Foundation of one robot station: stand, turntable and part of a transfer slide are set true to each other on it. Datum: middle of its front edge; x right, y rearwards.

- Frame below: M8 screws at x ±125, y 35 and 535, reaching 9.5 mm in. No opening on top here.
- Turntable housing, 64 mm across, dropped in at (0, 302); M4 screws on a 79 mm circle.
- Hardened 8 × 24 mm stop pins at (14, 222) and (14, 382), 12 mm proud, 60 N sideways.
- M8 × 1 sensors through it at (9, 206) and (9, 398).
- Two legs: M8 at (±174, 442), (±220, 442), (±174, 532); 5 mm dowels at (±198, 498), (±238, 552); cable ways of 32 mm at (±218, 525).
- Slide: M4 at x −215 and −105, y 16; its lip reaches 9 mm down the front edge and lines it up.
- Earth connection underneath.
- The next station's middle is 550 mm away. Ten a year.

Everything on this station takes its position from one flat face, so I use one thick plate and no welded frame. It is S235 steel, 500 × 565 mm, which leaves 50 mm to an equal plate next door.

The outline and large openings are laser-cut from 19.05 mm stock. Both faces are then ground, to 18.2 mm, before drilling, reaming and tapping. A laser can stray by a few tenths in plate this thick, so the front edge, which lines up the slide, is cut 1 mm proud and milled in the same setting as the threads. The plate is painted last, with seats, front edge and earth spot masked.

The frame screws set the least thickness. Their blind M8 threads are 11.5 mm deep and the drill goes to 15.3 mm at full width. Its point takes another 2 mm, so about 0.9 mm stays closed on top. The stop pins sit 12 mm deep in reamed holes, ample for 60 N.

The turntable opening is 64.5 mm, 0.25 mm clear of the housing all round. It is laser-cut 2 mm small and bored to size in that setting too. Sensor holes are 8.5 mm and plain, so nuts on both faces can set the height. An M5 thread underneath takes the earth wire.

The price is mass, about 40 kg. Aluminium would weigh a third but bend three times as much.

The model, in CadQuery:

```python
"""Right base plate."""

import math
import cadquery as cq

MIDDLE = 275  # of the right station
PITCH = {4: 0.7, 5: 0.8, 8: 1.25}
TAP_DRILL = {4: 3.3, 5: 4.2, 8: 6.8}
DOWEL_TIGHT, DOWEL_LENGTH, DOWEL_PROUD = 4.98, 10, 4  # ISO 2338
LEAD_IN = 0.4
BASE_HALF, BASE_DEPTH, BASE_T = 250, 565, 18.2  # ground on both faces
BASE_SCREW_X, BASE_SCREW_YS = 125, (35, 535)
BASE_SPARE = [(227, 32), (137, 32)]
BASE_EARTH_Y = 150
LEG_W, LEG_D, LEG_FRONT = 63.5, 76.2, 487
LEG_X, LEG_Y = BASE_HALF - LEG_W / 2, LEG_FRONT + LEG_D / 2
LEG_SCREWS = ((220, 442), (174, 442), (174, 532))
LEG_DOWELS = ((198, 498), (238, 552))  # inside the tube
CABLE_HOLE = 32
TABLE_Y = 302
HOUSING_D, HOUSING_CIRCLE = 64, 79
TABLE_SENSOR_HOLE, TABLE_SENSOR_AT = 8.5, (9, 96)  # under the dog's leading edge at each stop
STOP_PIN_D, STOP_PIN_TIGHT, STOP_PIN_Y = 8, 7.98, 80  # ISO 8734
DOG_WIDTH = 20
SHUTTLE_SCREW_XS, SHUTTLE_SCREW_Y = (60, 170), 16

TOP = cq.Workplane("XY")
# seen from below: y stays, x runs the other way
BOTTOM = cq.Workplane(cq.Plane(origin=(0, 0, -BASE_T), xDir=(-1, 0, 0), normal=(0, 0, -1)))


def both_sides(points):
    return [(k * x, y) for k in (-1, 1) for x, y in points]


def tap_blind(body, side, points, m, depth):
    return (
        body.copyWorkplane(side)
        .pushPoints(points)
        .hole(m, depth)
        .pushPoints(points)
        .hole(TAP_DRILL[m], depth + 3 * PITCH[m])
    )


def housing_screws():
    r = HOUSING_CIRCLE / 2
    return [
        (r * math.cos(math.radians(a)), TABLE_Y + r * math.sin(math.radians(a)))
        for a in range(45, 360, 90)
    ]


# The carrier's dog meets one at each end of the half turn.
stop_pins = [((DOG_WIDTH + STOP_PIN_D) / 2, TABLE_Y + k * STOP_PIN_Y) for k in (1, -1)]
table_sensors = [(TABLE_SENSOR_AT[0], TABLE_Y + k * TABLE_SENSOR_AT[1]) for k in (-1, 1)]

plate = (
    cq.Workplane("XY", origin=(0, 0, -BASE_T))
    .box(2 * BASE_HALF, BASE_DEPTH, BASE_T, centered=(True, False, False))
    .edges("|Z")
    .fillet(2)
    .copyWorkplane(TOP)
    .pushPoints([(0, TABLE_Y)])
    .hole(HOUSING_D + 0.5)
    .pushPoints(both_sides([(LEG_X, LEG_Y)]))
    .hole(CABLE_HOLE)
    .pushPoints(both_sides(LEG_SCREWS))
    .hole(8)
    .pushPoints(both_sides(LEG_DOWELS))
    .cskHole(DOWEL_TIGHT, DOWEL_TIGHT + 2 * LEAD_IN, 90, DOWEL_LENGTH - DOWEL_PROUD + 1)
    .pushPoints(stop_pins)
    .cskHole(STOP_PIN_TIGHT, STOP_PIN_TIGHT + 2 * LEAD_IN, 90)
    .pushPoints(table_sensors)
    .hole(TABLE_SENSOR_HOLE)
)

plate = tap_blind(plate, BOTTOM, both_sides([(BASE_SCREW_X, y) for y in BASE_SCREW_YS]), 8, 11.5)
plate = tap_blind(plate, TOP, housing_screws(), 4, 11)
plate = tap_blind(plate, TOP, [(x - MIDDLE, SHUTTLE_SCREW_Y) for x in SHUTTLE_SCREW_XS], 4, 8)
plate = tap_blind(plate, BOTTOM, [(0, BASE_EARTH_Y)], 5, 10)
plate = tap_blind(plate, TOP, BASE_SPARE, 4, 9)

result = plate
```
